The owner of a robotic mower sets the cutting height by turning this part on top of the console. It drives a cam below.

Datum: cam shaft axis on the console's face; z up, angles anticlockwise from forward, at the highest cut.

- Shaft: 10.7 mm with a flat 4 mm from the axis, facing right (270°), from z = 0.7 to 7.5; 3.2 mm pilot hole in its end.
- Travel: 320° clockwise, nine settings 40° apart.
- Detent: a 6 mm ball at 90°, 29 mm radius, pushed up with 9 N.
- Fixed stop: at 20°, from 37.6 to 41.6 mm radius, 4 wide, 3 high. It must end the travel both ways.
- Scale marks begin at 41 mm radius; the setting must be readable.
- Room under a closed lid: 46 mm radius, z up to 17.
- Turning takes about 0.4 N m; a user may force 2 N m against the stop.
- Gloved, wet hands; outdoors; 20,000 a year.

ASA suits a handled part outdoors, and moulding forms dial, grip and detent at once.

The dial is 74 mm across and 3.2 thick, and runs 0.5 mm above the console. A grip bar 48 mm long and 19 wide rises to z = 15.5, enough for a glove and still under the lid. It is cored from below to walls of about 2.4 mm, round a solid hub. The hub's D-shaped hole fits the shaft one way only, so the pointer can't be set wrong. A screw sits sunk in the bar.

Nine cone-shaped dimples, 5.6 mm wide, lie 40° apart on the ball's circle. Their flanks stand 40° from the dial's plane, so 9 N resists with 9 × tan 40° × 29 mm = 0.22 N m.

The pointer is also the stop. It spans 34° and the fixed stop about 6°, which leaves 320°. At 2 N m its flank takes 53 N. The flank is radial but the stop's sides are parallel, so they meet 3° askew at the stop's inner edge, not on the whole 6 mm². At ASA's yield of about 45 MPa that edge beds in until 1.2 mm² carries the load: a strip 2.5 mm high and 0.47 mm wide, pressed in by 0.47 × tan 3° = 0.02 mm. The stop still holds.

The model, in CadQuery:

```python
"""Height knob. A dial with a grip bar, nine dimples for the detent and a pointer, whose flanks meet the stop at both ends.

The cam shaft's axis is z, which counts from the ground: the console's face is at 224. Forward is +y, and angles count from +x, the right.
"""

from math import atan2, cos, degrees, radians, sin, tan
import cadquery as cq

THIN = 2.5
CLEAR = 4.4
THIN_BLEND = THIN / 2
CLICKS = 9
CAM_SWEEP = 320
CAM_SHAFT, CAM_FLAT, CAM_TOP, CAM_PLAY = 11, 4, 231.5, 0.5
KNOB_D = 74
KNOB_T = 3.2
KNOB_TOP = 239.5
DETENT_R = 29
CLICK_D = 5.6
CLICK_FLANK = 50
CONSOLE_Z = 224
KNOB_Z = CONSOLE_Z + CAM_PLAY


def slope(angle):
    return tan(radians(angle))


def polar(r, angle):
    return r * cos(radians(angle)), r * sin(radians(angle))


def bar(z0, z1, grow=0, draft=3):
    """The grip bar's drafted prism with its outline, moved outward by grow, at z0, narrowing toward z1."""
    sections = [
        cq.Sketch().rect(19 + 2 * g, 48 + 2 * g).vertices().fillet(6 + g).moved(cq.Location(cq.Vector(0, 0, z)))
        for z, g in [(z0, grow), (z1, grow - (z1 - z0) * slope(draft))]
    ]
    return cq.Workplane().placeSketch(*sections).loft(ruled=True)


def peg(z0, z1, d, draft=1):
    """A drafted pin of diameter d at z0, narrowing toward z1."""
    height = abs(z1 - z0)
    return cq.Solid.makeCone(d / 2, d / 2 - height * slope(draft), height, cq.Vector(0, 0, z0), cq.Vector(0, 0, z1 - z0))


def shaft_end(play, z0, z1):
    flat = CAM_FLAT + play / 2
    side = (
        cq.Workplane("XZ")
        .polyline([(-10, z0), (flat, z0), (flat - (z1 - z0) * slope(1), z1), (-10, z1)])
        .close()
        .extrude(10, both=True)
    )
    return side.intersect(cq.Workplane(obj=peg(z0, z1, CAM_SHAFT - 0.3 + play)))


under, top = KNOB_Z, KNOB_Z + KNOB_T
flank = (360 - CAM_SWEEP) / 2 - degrees(atan2(2, KNOB_D / 2 + 0.6))

# dial
knob = (
    cq.Workplane("XZ")
    .polyline([(0, under), (KNOB_D / 2, under), (KNOB_D / 2 - 0.1, top), (0, top)])
    .close()
    .revolve(360, (0, 0), (0, 1))
    .faces(">Z").edges().fillet(1.2)
)

# grip bar, blended into the dial
knob = (
    knob.union(bar(top - 1, KNOB_TOP).faces(">Z").edges().fillet(2.5))
    .edges(cq.selectors.BoxSelector((-12, -26, top - 0.1), (12, 26, top + 0.1), boundingbox=True))
    .fillet(THIN_BLEND)
)

# pointer
pointer = (
    cq.Workplane(origin=(0, 0, under))
    .polyline([
        polar(KNOB_D / 2 - 3, 90 - flank),
        polar(KNOB_D / 2 + 3, 90 - flank),
        (0, KNOB_D / 2 + 5),
        polar(KNOB_D / 2 + 3, 90 + flank),
        polar(KNOB_D / 2 - 3, 90 + flank),
    ])
    .close()
    .extrude(2.6)
)
knob = knob.union(pointer)

# hollow under the bar, round the shaft's boss
hollow = (
    bar(under, KNOB_TOP - THIN, grow=-2.3)
    .faces(">Z").edges().fillet(THIN_BLEND)
    .cut(cq.Workplane(obj=peg(under, KNOB_TOP, 15.2, -1)))
)
knob = knob.cut(hollow)

# shaft socket with its lead-in, screw hole and head recess
knob = (
    knob.cut(shaft_end(0.1, under + 0.5, CAM_TOP))
    .cut(cq.Workplane(obj=peg(under, under + 0.5, CAM_SHAFT + 0.6, 20)))
    .cut(cq.Workplane(origin=(0, 0, CAM_TOP)).circle(CLEAR / 2).extrude(THIN))
    .cut(cq.Workplane(obj=peg(KNOB_TOP, CAM_TOP + THIN, 10)))
)

# detent dimples
dimple = peg(under, under + 1.6, CLICK_D, CLICK_FLANK)
dimples = cq.Workplane().polarArray(DETENT_R, 180, CAM_SWEEP, CLICKS).eachpoint(lambda loc: dimple.moved(loc))
knob = knob.cut(dimples)

result = knob
```
